- Closes the rear of a solenoid can, carries the fixed pole and completes the magnetic circuit.
- Can: 36.8 mm mouth with a ledge that narrows to 35 mm. The rim is rolled over the disc afterwards, down to 34.4 mm.
- Pole, on the axis: 8.9 mm tail, riveted behind; 16.34 mm shoulder in front. Its body narrows to 156 mm² of steel at a groove.
- Three soldered leads come out in a rubber grommet, already on them when the disc goes down. Its neck is 12.4 mm wide, starts 9.1 mm from the axis, has 2.5 mm corners and must be squeezed.
- A coil former's barrel, 20 mm across, ends 1 mm in front.
- Resin has to be poured in after closing, and air let out.
- Load: 200 N on the pole; landing peak about 3 kN, estimated.
- 50,000 a year.

Everything here can be pierced and blanked in one flat plate of S235, then zinc plated. At 3 mm thick the steel round the pole's edge is π × 16.34 × 3 = 154 mm², matched to the pole's own 156, so more thickness would carry no more flux.

The disc is 36.65 mm across and sits 0.8 mm deep on the can's ledge. The notch is open to the rim, so that the soldered leads slip in from the side and need not be threaded through a hole. At 12.1 mm it squeezes the grommet by 0.3 mm, and its outer corners are rounded 1.2 mm.

Two 4 mm holes, 12.7 mm from the axis, let resin in and air out. They clear both the former's barrel and the rolled rim.

As a solid plate it sees about 21 MPa from 200 N. The 3 kN landing, taken as a steady load, is fifteen times that, about 315 MPa and past the yield of S235. It lasts only an instant, so a cycling test must decide.

CAD program (FreeCAD, mm):

```python
"""End disc."""

from math import cos, radians, sin

import FreeCAD as App
import Part
from FreeCAD import Vector

RUBBER_GRIP = 0.3  # by which the notch squeezes the grommet's neck, on the width
CAN_D = 39
RIM_T = 1.1
CAN_SEAT = CAN_D - 2 * RIM_T
TAIL_D = 9
DISC_D, DISC_T, NOTCH_EDGE = CAN_SEAT - 0.15, 3, 1.2
FILL_D, FILL_R, FILL_ANGLE = 4, 12.7, 120
GROMMET_X = 9.1
GROMMET_W = 12.4
GROMMET_EDGE = 2.5
NOTCH_W = GROMMET_W - RUBBER_GRIP


def upright_edges(shape):
    return [
        e
        for e in shape.Edges
        if isinstance(e.Curve, Part.Line) and abs(e.Curve.Direction.z) > 0.999
    ]


def notch(width):
    """The lead exit, open to the rim."""
    box = Part.makeBox(DISC_D, width, DISC_T, Vector(GROMMET_X, -width / 2, 0))
    return box.makeFillet(GROMMET_EDGE, upright_edges(box))


def fill_places():
    """The resin is poured through one hole, under vacuum, and rises in the other."""
    return [around(FILL_R, side * FILL_ANGLE) for side in (1, -1)]


def around(r, angle):
    return Vector(r * cos(radians(angle)), r * sin(radians(angle)), 0)


disc = Part.makeCylinder(DISC_D / 2, DISC_T).cut(notch(NOTCH_W))

# the two corners where the notch meets the rim
corners = sorted(upright_edges(disc), key=lambda e: e.CenterOfMass.x)[-2:]
disc = disc.makeFillet(NOTCH_EDGE, corners)

disc = disc.cut(Part.makeCylinder(TAIL_D / 2, DISC_T))
for place in fill_places():
    disc = disc.cut(Part.makeCylinder(FILL_D / 2, DISC_T, place))

result = disc
Part.show(result)
```
